Every hip, ankle and shoulder of the robot holds a micro servo between two side plates, and one carrier should serve all six places: 1,200 a year.

Datum is the servo's output axis, square to the carrier. The case is 23 × 12 mm and its nose end is 5 mm from the axis. Its ears rest on the carrier, with M2 screws 7.5 mm from the axis on the nose side and 20.5 mm on the tail side. A flat lead, 3.3 × 1.1 mm, leaves the nose below the ears.

The side plates' inner faces are 18 mm apart, symmetrical about the axis. Each is 2 mm thick and has a slot 12.15 × 2.25 mm, whose middle is 6 mm from the axis towards the tail. The servo gives 0.2 N m at stall, both ways. Indoor use.

One symmetrical outline lets the same piece serve left and right. It's a flat frame round a servo, laser-cut from 2 mm cast acrylic.

The window is 23.4 × 12.4 mm, 0.2 mm clear all round. A notch 3.8 mm wide at the nose passes the lead, and it runs into the nose's screw hole, because there is no room for a web between them. The two sides of the frame are 2.8 mm wide, which is what 18 mm between the plates leaves.

Tabs 12 mm long enter the side plates and end flush with their outer faces. Their centres are 20 mm apart, so at stall each takes 0.2 / 0.020 = 10 N along its slot. Both ends taper beyond the window to a narrower edge, 1.7 mm outside the screw holes.

CAD program (CadQuery, mm):

```python
"""Servo carrier."""

import cadquery as cq

T = 2  # cast acrylic sheet, within 0.16
TAB_LEAD_IN = 0.5
M2 = 2
M2_CLEAR = 2.2
SCREW_PLAY = M2_CLEAR - M2
NARROW = 18
MICRO = dict(length=23, width=12, nose=5, down=16, ear=2.5, collar=10, screw=M2, lead=2.5)  # ES08MA II
WINDOW_PLAY, LEAD_NOTCH = 0.4, (1.3, 3.8)  # the notch, from the nose and across, passes the lead
CARRIER_TAB = (6, 12)
CARRIER_HALF = [(4, -10.3), (NARROW / 2, -6), (NARROW / 2, 19.5), (5, 23.3)]


def both_sides(half):
    return [*half, *((-x, y) for x, y in half[::-1])]


def tabs(at, length, across):
    """A tab with chamfered corners on each of two opposite edges that lie `across` apart."""
    return (
        cq.Workplane("XY", origin=(*at, 0))
        .rect(across + 2 * T, length)
        .extrude(T)
        .edges("|Z")
        .chamfer(TAB_LEAD_IN)
    )


def ear_holes(servo):
    return -servo["nose"] - servo["ear"], servo["length"] - servo["nose"] + servo["ear"]


def servo_window(servo):
    """Window, lead notch and ear holes for a servo whose nose points along -Y. The notch opens into the nose's ear hole."""
    screw = servo["screw"] + SCREW_PLAY
    window = (
        cq.Workplane("XY", origin=(0, servo["length"] / 2 - servo["nose"], 0))
        .rect(servo["width"] + WINDOW_PLAY, servo["length"] + WINDOW_PLAY)
        .extrude(T)
    )
    nose = cq.Workplane("XY", origin=(0, -servo["nose"], 0))
    notch = nose.rect(LEAD_NOTCH[1], 2 * LEAD_NOTCH[0]).extrude(T).edges("|Z").fillet(0.3)
    slot = nose.slot2D(2 * servo["ear"] + screw, screw, 90).extrude(T)
    ear = cq.Workplane("XY").center(0, ear_holes(servo)[1]).circle(screw / 2).extrude(T)
    return window.union(notch).union(slot).union(ear)


plate = (
    cq.Workplane("XY")
    .polyline(both_sides(CARRIER_HALF))
    .close()
    .extrude(T)
    .edges("|Z")
    .fillet(1)
    .union(tabs((0, CARRIER_TAB[0]), CARRIER_TAB[1], NARROW))
    .cut(servo_window(MICRO))
)

result = plate
```
